- Closes the connection room at the back of a servo motor against dust and coolant. Fitters open it to reach the plugs, and it will stick after years in service.
- Datum: the seat on the rear housing, z = 0, positive outward.
- Rear housing: bore 119 H8, 6 mm deep; M4 threads at (33.5, 59.5) and every 90° from there. Its tie screws stand at (-33.5, 59.5) and every 90° from there, in grooves that are open to the back; the cover follows the housing's outline and leaves them open.
- Inside: a rubber cap, 49 mm across at its top, reaches z = 6.5. It pushes on by 2.5 mm, and the cover must stop it from working off. Three plug brackets reach z = 3, up to 51 mm from the axis, and the receptacles in them stand up to 54 mm from it.
- Outside: the arm's bonding strap (M5 screw) and cable screen (M4 screw) are fixed here, with spring washers. Both screws must be reachable with the cover on.
- Room: 38 mm behind the seat. Housing at up to 120 °C.
- Yearly number: 5,000.

Coolant should run off and the skin should be stiff, so the back is a shallow dome, R400 and 12 mm high, die-cast in A380 with a 3 mm skin.

- The inside of the dome lies at z = 9 in the middle and about 8.4 over the cap's edge. That leaves the cap 1.9 mm to move, less than its 2.5 mm of engagement.
- A turned spigot, 118.85 mm and 5.5 mm long, carries an O-ring groove, so the seal doesn't depend on screw force.
- The four corners are cut down to 3.5 mm ears, which give the M4 heads flat seats.
- Four notches, 8 mm wide and 1.5 mm deep at the seat, take a screwdriver when the cover sticks.
- Two cast lugs hold the M5 and M4 screws parallel to the seat, so a key reaches them from the side. The dome is milled flat in front of each lug to clear the eyes of strap and screen.
- The eyes set the height of the screws. An M5 crimp eye is 10 mm across and needs 5 mm below the screw's axis; an M4 eye, 8 mm across, needs 4 mm. The screws stand at z = 13.7 and 12.2 over flats at z = 8.2 and 7.5, which leaves gaps of 0.5 and 0.7 mm. With the screws 0.7 mm lower, the flats would clear only the washers: the M5 eye would have 4.8 mm, and the M4 eye no gap.

The part in CadQuery (millimetres):

```python
"""Cover."""

import math
import cadquery as cq

FRAME = 130
BAND = 78
LOBE_R = 5.5
VALLEY_R = 5
LOBE_X, LOBE_Y = BAND / 2 - LOBE_R, FRAME / 2 - LOBE_R  # a screw stands in each lobe: tie screws at -x, cover screws at +x
QUARTERS = (0, 90, 180, 270)
CAST_STOCK = 0.6  # left on die castings where they are machined
CORE_DRAFT = 2
LEAD_IN = 0.5
CLEARANCE_HOLE = {3: 3.4, 4: 4.5, 5: 5.5, 6: 6.6}
LOCK_WASHER = {4: (4.1, 7.6, 0.9), 5: (5.1, 9.2, 1.2)}  # DIN 127 B: bore, outside, thickness
SPIGOT_WALL = 3
GROOVE_W = 2.65
GROOVE_DEPTH = 1.6
BUTTON_SCREW = 4
REAR_L = 38
REAR_DRAFT = 0.8
TIE_EAR = 6
FLUTE_X, FLUTE_Y, FLUTE_R, FLUTE_EDGE_R = 28.7, 54.4, 4, 1.5  # the grooves behind the tie screws
COVER_REGISTER = 119
COVER_PLAY = 0.15
DOME_H, DOME_R = 12, 400
COVER_EAR, COVER_EAR_R, COVER_DRAFT, COVER_EDGE_R = 3.5, 5, 2, 0.8
COVER_SKIN, COVER_SPIGOT_L = 3, 5.5
NOTCH_X, NOTCH_W, NOTCH_IN, NOTCH_DEPTH, NOTCH_R = -22, 8, 3, 1.5, 3
LUGS = ((5, -19, 48.5, 13.7, -30), (4, -43, -42.5, 12.2, 0))  # bonding and screen screws: size, x, y, z of the seat, and the way they go in
LUG_L = 9
LUG_CUT_W = 5


def slope(degrees):
    return math.tan(math.radians(degrees))


def polar(radius, degrees):
    return radius * math.cos(math.radians(degrees)), radius * math.sin(math.radians(degrees))


def turned(point, degrees):
    """A point (x, y), turned about the axis."""
    return polar(math.hypot(*point), math.degrees(math.atan2(point[1], point[0])) + degrees)


COVER_POINTS = [turned((LOBE_X, LOBE_Y), a) for a in QUARTERS]


def revolved(points):
    """The solid of revolution about z, from (radius, z) corners."""
    return cq.Workplane("XZ").polyline(points).close().revolve(360, (0, 0, 0), (0, 1, 0))


def rounded(length, width, radius):
    return cq.Sketch().rect(length, width).vertices().fillet(radius)


def cut_quarters(body, tool):
    for a in QUARTERS:
        body = body.cut(tool.rotate((0, 0, 0), (0, 0, 1), a))
    return body


def spigot_profile(register, seat, end, play=0):
    """(radius, z) of a spigot's outside, from its chamfered end to its seat."""
    r, way = (register - play) / 2, math.copysign(1, seat - end)
    return [(r - LEAD_IN, end), (r, end + way * LEAD_IN), (r, seat)]


def groove_span(seat, way):
    """From and to, along z, of the O-ring's groove in a spigot that stands on seat and points along way."""
    return sorted((seat + way * 1.2, seat + way * (1.2 + GROOVE_W)))


COVER_FRONT = [*spigot_profile(COVER_REGISTER, 0, -COVER_SPIGOT_L, COVER_PLAY), (FRAME / 2 + 2 * LOBE_R, 0)]


def cover_outline(z):
    """The frame's section without the tie screws' lobes, drawn in by the draft of the rear."""
    inset = (REAR_L - TIE_EAR) * slope(REAR_DRAFT)
    valley_x = BAND / 2 + VALLEY_R
    valley_y = math.sqrt((FRAME / 2 + VALLEY_R) ** 2 - valley_x**2)
    valley = math.degrees(math.atan2(valley_y, valley_x))
    edge_y = FLUTE_Y - FLUTE_EDGE_R
    edge_x = -valley_x + math.sqrt((VALLEY_R + FLUTE_EDGE_R) ** 2 - (valley_y - edge_y) ** 2)
    edge = math.degrees(math.atan2(valley_y - edge_y, -valley_x - edge_x))
    # arcs of one quarter: centre, radius (negative if hollow), and the outward normal's angle at start and end
    arcs = [
        ((valley_x, valley_y), -VALLEY_R, valley, 0),
        ((LOBE_X, LOBE_Y), LOBE_R, 0, 90),
        ((-FLUTE_X + FLUTE_EDGE_R, FRAME / 2 - FLUTE_EDGE_R), FLUTE_EDGE_R, 90, 180),
        ((-FLUTE_X - FLUTE_R, FLUTE_Y + FLUTE_R), -FLUTE_R, 180, 90),
        ((edge_x, edge_y), FLUTE_EDGE_R, 90, edge),
        ((-valley_x, valley_y), -VALLEY_R, edge, 180 - valley),
        ((0, 0), FRAME / 2, 180 - valley, 90 + valley),
    ]
    outline, here = cq.Workplane("XY", origin=(0, 0, z)), None
    for a in QUARTERS:
        for (x, y), radius, first, last in arcs:
            points = []
            for normal in (first, (first + last) / 2, last):
                dx, dy = polar(radius - inset, normal)
                points.append(turned((x + dx, y + dy), a))
            start, middle, end = points
            if here is None:
                outline = outline.moveTo(*start)
            elif math.dist(here, start) > 1e-6:
                outline = outline.lineTo(*start)
            outline = outline.threePointArc(middle, end)
            here = end
    return outline.close()


def lug_width(size):
    return size + 4


def lug_floor(size, z):
    """The flat that is milled before a lug, so far under its washer that a crimp eye clears it too."""
    return z - LOCK_WASHER[size][1] / 2 - 0.9


def lug_plane(x, y, z, way, ahead):
    """A level workplane, so far ahead of a lug's seat, with x the way the screw goes in."""
    dx, dy = polar(ahead, way)
    return cq.Workplane(cq.Plane(origin=(x + dx, y + dy, z), xDir=(*polar(1, way), 0), normal=(0, 0, 1)))


def dome_z(radius, depth=0):
    """The cover's back at that radius, or what lies depth under it."""
    return DOME_H - DOME_R + math.sqrt((DOME_R - depth) ** 2 - radius**2)


def cover_room(nose):
    """The hollow under the dome."""
    foot_r = COVER_REGISTER / 2 - SPIGOT_WALL
    top_r = foot_r - 2 * (dome_z(foot_r, COVER_SKIN) - nose) * slope(CORE_DRAFT)
    return (
        cq.Workplane("XZ")
        .moveTo(0, nose)
        .lineTo(foot_r, nose)
        .lineTo(top_r, dome_z(top_r, COVER_SKIN))
        .threePointArc((top_r / 2, dome_z(top_r / 2, COVER_SKIN)), (0, dome_z(0, COVER_SKIN)))
        .close()
        .revolve(360, (0, 0, 0), (0, 1, 0))
        .edges(cq.selectors.RadiusNthSelector(0))
        .fillet(1.5)
    )


def cover_casting():
    s, lean = CAST_STOCK, slope(CORE_DRAFT)
    nose = -COVER_SPIGOT_L - s
    dome = cq.Workplane("XZ", origin=(0, 0, DOME_H - DOME_R)).sphere(DOME_R)
    casting = (
        cover_outline(-s)
        .extrude(DOME_H + 2 * s, taper=COVER_DRAFT)
        .intersect(dome)
        .faces(">Z")
        .edges()
        .fillet(COVER_EDGE_R)
    )
    ear = (
        cq.Workplane("XY", origin=(LOBE_X + COVER_EAR_R / 2, LOBE_Y + COVER_EAR_R / 2, COVER_EAR))
        .placeSketch(rounded(3 * COVER_EAR_R, 3 * COVER_EAR_R, COVER_EAR_R))
        .extrude(DOME_H - COVER_EAR, taper=-3 * CORE_DRAFT)
    )
    casting = cut_quarters(casting, ear)
    spigot_r = COVER_REGISTER / 2 + s
    casting = casting.union(revolved([(0, nose), (spigot_r, nose), (spigot_r + COVER_SPIGOT_L * lean, -s), (0, -s)]))
    casting = casting.cut(cover_room(nose))
    for size, x, y, z, way in LUGS:
        foot = dome_z(math.hypot(x, y)) - 1
        lug = (
            lug_plane(x, y, foot, way, (LUG_L - s) / 2)
            .placeSketch(rounded(LUG_L + s, lug_width(size), 1.5))
            .extrude(z + size / 2 + 1.5 - foot, taper=CORE_DRAFT)
        )
        casting = casting.union(lug)
    return casting


cover = cover_casting().intersect(
    revolved([(0, -COVER_SPIGOT_L), *COVER_FRONT, (COVER_FRONT[-1][0], 2 * DOME_H), (0, 2 * DOME_H)])
)

groove_r, (groove_z0, groove_z1) = COVER_REGISTER / 2 - GROOVE_DEPTH, groove_span(0, -1)
cover = cover.cut(
    revolved([
        (groove_r, groove_z0),
        (COVER_REGISTER / 2 + 1, groove_z0),
        (COVER_REGISTER / 2 + 1, groove_z1),
        (groove_r, groove_z1),
    ])
)

# prying notches
notch = (
    cq.Workplane("XY", origin=(NOTCH_X, FRAME / 2 - NOTCH_IN + 2 * NOTCH_R, 0))
    .placeSketch(rounded(NOTCH_W, 4 * NOTCH_R, NOTCH_R))
    .extrude(NOTCH_DEPTH)
)
cover = cut_quarters(cover, notch)

cover = cover.cut(
    cq.Workplane("XY").pushPoints(COVER_POINTS).circle(CLEARANCE_HOLE[BUTTON_SCREW] / 2).extrude(DOME_H)
)

for size, x, y, z, way in LUGS:
    flat = (
        lug_plane(x, y, lug_floor(size, z), way, -LUG_CUT_W / 2)
        .slot2D(lug_width(size) + 2 + LUG_CUT_W, LUG_CUT_W, 90)
        .extrude(DOME_H)
    )
    screw = (
        cq.Workplane(cq.Plane(origin=(x, y, z), xDir=(0, 0, 1), normal=(*polar(1, way), 0)))
        .circle(size / 2)
        .extrude(2 * LUG_L)
    )
    cover = cover.cut(flat).cut(screw)

result = cover
```
